- Closes an oil-filled shock absorber on a small rover, and guides its rod.
- All positions count from the cylinder's end face, outward positive.
- Cylinder: 12 mm outside, with an M10 x 0.75 thread 6 mm deep. The part is screwed in with thread sealant that can be undone.
- Rod: ground stainless steel, 4 mm, sliding 16 mm. An O-ring of 4 x 1 mm seals it.
- The part ends the stroke both ways: the piston must stop at -4.5 mm, the rod's ball end at +2.5.
- Load: about 80 N on the outer face at full bump.
- Filled with 300 cSt oil; dust outside.
- Has to be opened with a spanner for refilling.
- 240 a year.

Brass runs well on a stainless rod and turns quickly from bar; nickel plating keeps it clean outdoors. The bore is plugged during plating, so that the rod runs on bare brass.

The part is 7 mm long, from -4.5 to +2.5, so its two faces are the stops. The flange is as wide as the cylinder, 12 mm, and takes the 80 N straight on to the cylinder's end, not through the thread. Two flats, 11 mm apart, fit a spanner.

The thread is 3.2 mm long, about four turns. It doesn't hold oil by itself: the sealant does, and has to be renewed after each refilling. Behind it a relief of 8.8 mm lets the flange seat flat.

The 4.1 mm bore guides the rod with 0.05 mm a side. The seal's groove lies inside the flange, where the wall is thickest: 5.7 mm across and 1.3 wide. That leaves 0.85 mm for a 1 mm ring, a squeeze of 15%. The ring fills about 70% of the groove, so it has room to swell in oil.

The part in build123d (millimetres):

```python
"""Shock gland."""

from build123d import *

SHOCK_D = 12
GLAND_IN = 4.5
GLAND_OUT = 2.5
ROD_D = 4
GLAND_THREAD = 10
BASE = (Align.CENTER, Align.CENTER, Align.MIN)


def section(*corners):
    """The half section of a turned piece: corners (diameter, z), or (diameter, z, chamfer)."""
    with BuildSketch(Plane.XZ) as sketch:
        Polygon(*[(c[0] / 2, c[1]) for c in corners], align=None)
        for d, z, *edge in corners:
            if edge:
                chamfer(sketch.vertices().sort_by_distance((d / 2, z, 0))[0], edge[0])
    return sketch.sketch


bore = ROD_D + 0.1
with BuildPart() as gland:
    revolve(section((bore, -GLAND_IN), (GLAND_THREAD, -GLAND_IN, 0.6), (GLAND_THREAD, -1.3), (8.8, -1.3), (8.8, 0), (SHOCK_D, 0), (SHOCK_D, GLAND_OUT, 0.4),
                    (bore, GLAND_OUT), (bore, 1.3), (5.7, 1.3), (5.7, 0), (bore, 0)), Axis.Z)  # groove for a 4 x 1 O-ring
    for side in (-1, 1):  # flats for an 11 mm spanner
        with Locations((side * (5.5 + 1), 0, 0)):
            Box(2, SHOCK_D, GLAND_OUT, align=BASE, mode=Mode.SUBTRACT)

result = gland.part
```
